- Function: whip an arcing blade back onto its stop when a catch lets go of its tip, so that a hand-opened switch breaks its arc fast.
- Torque on the blade: 0.7 to 0.9 N m at rest, 1.2 to 1.5 N m when drawn up 47°. It must survive 55°.
- Datum: the pivot axis and the end face of a 25 mm boss round it. Seen from the front, the blade is drawn counter-clockwise.
- A 20 mm stem runs forward from the boss to a flange at 24.5 mm.
- Blade: from 29.5 to 32.5 mm, 21 mm wide and centred on the axis, sloping up 16° to the right at rest.
- Anchor: a 2.8 mm hole, 6.3 mm left of the axis and 16.5 mm above, through an ear that lies 15 to 23 mm behind the datum.
- We need 20,000 a year, for sun, rain and salt air without service.

A torsion coil fits round the stem that is already there and acts directly about the pivot. It is wound from 2.5 mm stainless spring wire, which needs no coating outdoors.

- **Coil:** 24 mm mean diameter and 6.5 turns give 190,000 x 39 / (64 x 24 x 6.5) = 742 N mm/rad, or 13 N mm per degree. Fitted with 60° of wind-up, it gives 0.78 N m at rest and 1.4 N m at 47°.
- **Stress:** at 55° it is 32 x 1,490 / (π x 15.6) = 970 MPa, which hard-drawn wire carries.
- **Direction:** the right-hand coil winds tighter as the blade is drawn. Its inside shrinks from 21.5 to about 20.9 mm, still clear of the 20 mm stem.
- **Peg:** it runs back 28 mm, about 4 mm clear of the boss, and passes right through the ear.
- **Arm:** it meets the blade's upper edge on a lever of 34.5 mm. The 16 mm crossing keeps 6 mm straight between its bends, so the 3 mm blade bears on straight wire. A 12 mm hook in front keeps it on.

The model, in build123d:

```python
"""Blade spring, drawn as fitted, with its 60° of wind-up.

Wind it with the arm 60° further clockwise, seen from the front, and a mean diameter of 24.6 mm: that is its free shape.
The origin is on the pivot axis, 2.5 mm in front of the boss's end face, level with the middle of the wire where the coil starts. z points to the front, y up.
"""

from math import cos, radians, sin
from build123d import *

BLADE_ANGLE = 16
BLADE_W = 21
SNAP_WIRE = 2.5
SNAP_COIL_R = 12
SNAP_PITCH = 3
SNAP_TURNS = 6
WIRE_BEND = 2
SNAP_START, SNAP_RISE, SNAP_PEG, SNAP_LEG, SNAP_CROSS, SNAP_HOOK = 158, 38, 28, 13, 16, 12
SNAP_SWEEP = 360 * SNAP_TURNS + 270 + BLADE_ANGLE + SNAP_RISE - SNAP_START
SNAP_ARM = ((BLADE_W + SNAP_WIRE) / 2 + SNAP_COIL_R * cos(radians(SNAP_RISE))) / sin(radians(SNAP_RISE))


def turned(x, y, angle):
    a = radians(angle)
    return x * cos(a) - y * sin(a), x * sin(a) + y * cos(a)


def torsion_spring(wire, radius, pitch, start, angle, first_leg, last_leg):
    """A right-hand coil about z. A leg is a list of (outward, onward, up) points from its end of the coil."""
    height = pitch * angle / 360
    with BuildPart() as spring:
        with BuildLine() as path:
            add(Edge.make_helix(pitch, height, radius).rotate(Axis.Z, start))
            for leg, at, z in ((first_leg, start, 0), (last_leg, start + angle, height)):
                points = [(*turned(radius + out, on, at), z + up) for out, on, up in [(0, 0, 0), *leg]]
                FilletPolyline(points, radius=WIRE_BEND * wire) if len(leg) > 1 else Line(points)
        with BuildSketch(path.wire() ^ 0):
            Circle(wire / 2)
        sweep(path=path.wire())
    return spring.part


out, on = turned(SNAP_HOOK, 0, -SNAP_RISE)

result = torsion_spring(SNAP_WIRE, SNAP_COIL_R, SNAP_PITCH, SNAP_START, SNAP_SWEEP, [(0, -SNAP_LEG, 0), (0, -SNAP_LEG, -SNAP_PEG)],
                      [(0, SNAP_ARM, 0), (0, SNAP_ARM, SNAP_CROSS), (out, SNAP_ARM + on, SNAP_CROSS)])
```
